- Stiff core of a brush roller under a pool cleaner.
- Datum: the cleaner's middle plane, measured along the roller's axis.
- A plug closes each end. Their flanges bear on the core's ends at 2.2 and 118 mm. The plugs are moulded in PVC to suit the core's bore, reach 12 mm into it, and are bonded in.
- A soft finned sleeve is stretched over the core and moulded to suit it. The core may be 45 to 55 mm across outside.
- A Ø8 axle passes through the plugs with the core full of water.
- The sleeve is driven by a plug, so the core carries almost no torque. At worst the cleaner's dry weight, 75 N, rests on its middle.
- Chlorinated water, 5 to 45 °C.
- 40,000 a year, two to a cleaner.

Plugs and sleeve are both moulded to suit, so the core can be whatever tube is sold by the metre. PVC pressure pipe of 50 × 2.4 mm lies in the allowed range, stands chlorine, and bonds to PVC plugs with ordinary solvent cement. It needs a saw and a boring tool, but no mould. A moulded tube would also need draft over its whole length, and then plugs of two diameters.

I cut it to 115.8 mm, the distance between the flanges, with square ends that are bored for the plugs, and no other feature.

Both ends are bored to 45.6 mm, 13 mm deep, because the pipe's own bore won't take the plugs reliably. Such pipe is held to its outside, 50.0 to 50.2 mm, and to its wall, 2.4 to 2.9 mm, so its bore can be anything from 44.2 to 45.4 mm, and plugs of one size would jam in some lengths or sit loose in others. At 45.6 mm the tool cleans up even the widest bore, and at least 2.2 mm of wall stays there. I ask the plugs' designer for spigots 45.5 mm across, which leaves 0.1 mm for the cement; they end 1 mm short of the step.

Strength isn't in question. With 75 N in the middle, the moment is 75 × 115.8 / 4 = 2.2 N m. The section modulus there is about 4,080 mm³, so the stress is 0.5 MPa. The bore of 45.2 mm leaves ample room for the axle.

CAD program (FreeCAD, mm):

```python
"""Roller tube. Its z runs outward along the axis from the inner end, which lies 2.2 from the cleaner's middle plane."""

import FreeCAD as App
import Part
from FreeCAD import Vector

ROLLER_END = 118
TUBE_D, TUBE_T, TUBE_Y = 50, 2.4, 2.2  # PVC pipe 50 x 2.4
TUBE_L = ROLLER_END - TUBE_Y
SEAT_D, SEAT_L = 45.6, 13  # both ends are bored to one size for the plugs, as the pipe's own bore varies from 44.2 to 45.4

tube = Part.makeCylinder(TUBE_D / 2, TUBE_L)
tube = tube.cut(Part.makeCylinder(TUBE_D / 2 - TUBE_T, TUBE_L))
tube = tube.cut(Part.makeCylinder(SEAT_D / 2, SEAT_L))
tube = tube.cut(Part.makeCylinder(SEAT_D / 2, SEAT_L, Vector(0, 0, TUBE_L - SEAT_L)))

result = tube
Part.show(result)
```
